The drawer fronts of a white clothes chest are recessed panels. This strip closes the bottom of the recess and brings it out flush with the case.

Datum: lower front corner of the drawer front; y back, z up; mm.

- Length 885, the full width of the front.
- Panel face at y 20, with a groove along its whole width, 6.2 high and 8.2 deep, centred at z 9.
- Front face at y 0; underside at z 0, level with the panel's lower edge.
- The upper surface must not hold dust or small objects: slope at least 30°.
- Front edge at most 15 high, and nothing above z 35, to leave room for the hand.
- Takes knocks and pushes as the drawer is shut.
- Painted; 7,500 a year.

One constant section over 885 mm is work for a moulder, so this is a beech strip with its grain lengthwise. Beech stands knocks on the exposed nose, and it hardly changes in length with humidity.

The section is 20 mm deep, 12 mm high at the nose and 28 mm high at the panel. That is a slope of 16 in 20, or 39°, and it stays below the hand's room.

A tongue 6 mm thick and 8 mm long runs along the back, centred at z 9. It leaves 0.2 mm for glue in the groove both ways, sets the strip's height without a jig, and needs no screws that would show.

The two front corners are rounded to 1 mm, since paint thins on a sharp edge. The rear corners stay square, to close tightly against the panel. The strip is painted before gluing, with its glue faces masked.

CAD program (OpenSCAD, mm):

```openscad
// Ledge.

$fn = 96;

WIDTH = 914;
RIM = 12;
EDGE_R = 1;
GAP = 2.5;
FRONT_W = WIDTH - 2 * (RIM + GAP);
RECESS = 20;
LEDGE_H = 28;
LEDGE_NOSE = 12;
TONGUE_T = 6;
TONGUE_L = 8;
TONGUE_IN = 6;
eps = 0.01;

// Height of the nose arc's centre, tangent to the front and the slope
slope = (LEDGE_H - LEDGE_NOSE) / RECESS;
nose_z = LEDGE_NOSE + EDGE_R * (slope - sqrt(1 + slope * slope));

// Profiles: x runs to the back, y runs up
module strip() {
    hull() {
        translate([EDGE_R, EDGE_R]) circle(r = EDGE_R);
        translate([EDGE_R, nose_z]) circle(r = EDGE_R);
        polygon([[EDGE_R, 0], [RECESS, 0], [RECESS, LEDGE_H]]);
    }
}

module tongue() {
    translate([RECESS - eps, TONGUE_IN])
        square([TONGUE_L + eps, TONGUE_T]);
}

rotate([90, 0, 90])
    linear_extrude(height = FRONT_W, center = true)
        union() {
            strip();
            tongue();
        }
```
